During launch a folded antenna rod rests in a cradle on three legs, ahead of the satellite's Earth deck. This note covers one leg.

Datum is the top of its foot, an aluminium plate of 76 x 36 x 8 mm that lies parallel to the deck. A 9 mm hole through the middle of the foot opens into the leg; the deck covers it once the foot is screwed on. The leg's upper end meets the cradle, a 6 mm aluminium plate that is also parallel to the deck. The centre of that joint is 703 mm ahead of the foot and 362 mm to one side. Both joints are welded.

Allow 1 kN along the leg, push or pull, for the rod shaking at 15 g, and 15 g on the leg itself. After launch it has no work, so keep it light. One per satellite, six a year.

The ends are fixed, so the questions are section and cut. The distance is √(703² + 362²) = 791 mm, and a push along that length makes buckling the case to check.

A round tube of 20 x 1.5 mm is equally stiff in all directions. Its second moment of area is 3,750 mm⁴, so with hinged ends it buckles at π² x 69,000 x 3,750 / 791² = 4.1 kN, four times the load. It weighs about 0.19 kg, and its own 15 g bends it to only 7 MPa.

I saw it from 6061-T6, which welds to both plates. They are parallel, so both ends get the same cut, 27 degrees from square, and sit flat without fitting. No holes are needed. During welding, air leaves the tube through the one in the foot. The deck then covers that one, but air trapped at 0.1 MPa in the climb to vacuum stresses the wall by only 0.1 x 8.5 / 1.5 = 0.6 MPa.

The model, in CadQuery:

```python
"""Lower leg B. The origin is the centre of its joint on top of the foot; z runs along the leg, not square to the deck."""

from math import cos, hypot, radians, sin
import cadquery as cq


def polar(radius, angle):
    return radius * cos(radians(angle)), radius * sin(radians(angle))


EARTH_X = -1230  # over the blankets
FILM = 1
MAST_LEAN = 22
MAST_CRANK = 145
MAST_REACH = 1235
MAST_FOLD = 87
MAST_CIRCLE, MAST_ROOT = 1325, 270 - MAST_LEAN
TRIPOD_X, TRIPOD_FOOT = -1940, (76, 36, 8)  # under the stowed rod, whose hubs slide aft as it lifts
TUBE_D, TUBE_WALL = 20, 1.5
FOOT_Y, FOOT_Z = -585, -1025  # from the middle of the earth panel
CRADLE_LEG = (-15, -33)

# The stowed rod's distance from the bus axis, and the head of the leg in its cradle
rod_radius = MAST_CIRCLE + MAST_CRANK * sin(radians(MAST_FOLD)) + MAST_REACH * cos(radians(MAST_FOLD))
out = polar(rod_radius + CRADLE_LEG[1], MAST_ROOT)
across = polar(CRADLE_LEG[0], MAST_ROOT + 90)
head_y, head_z = out[0] + across[0], out[1] + across[1]

rise = EARTH_X + FILM - TRIPOD_FOOT[2] - TRIPOD_X
sideways = hypot(head_y - FOOT_Y, head_z - FOOT_Z)
length = hypot(rise, sideways)
slope = sideways / rise  # of both mitred ends

spare = 100
leg = (
    cq.Workplane("XY", origin=(0, 0, -spare))
    .circle(TUBE_D / 2)
    .circle(TUBE_D / 2 - TUBE_WALL)
    .extrude(length + 2 * spare)
)
mitres = (
    cq.Workplane("XZ")
    .polyline([
        (-TUBE_D, -TUBE_D * slope),
        (TUBE_D, TUBE_D * slope),
        (TUBE_D, length + TUBE_D * slope),
        (-TUBE_D, length - TUBE_D * slope),
    ])
    .close()
    .extrude(TUBE_D, both=True)
)

result = leg.intersect(mitres)
```
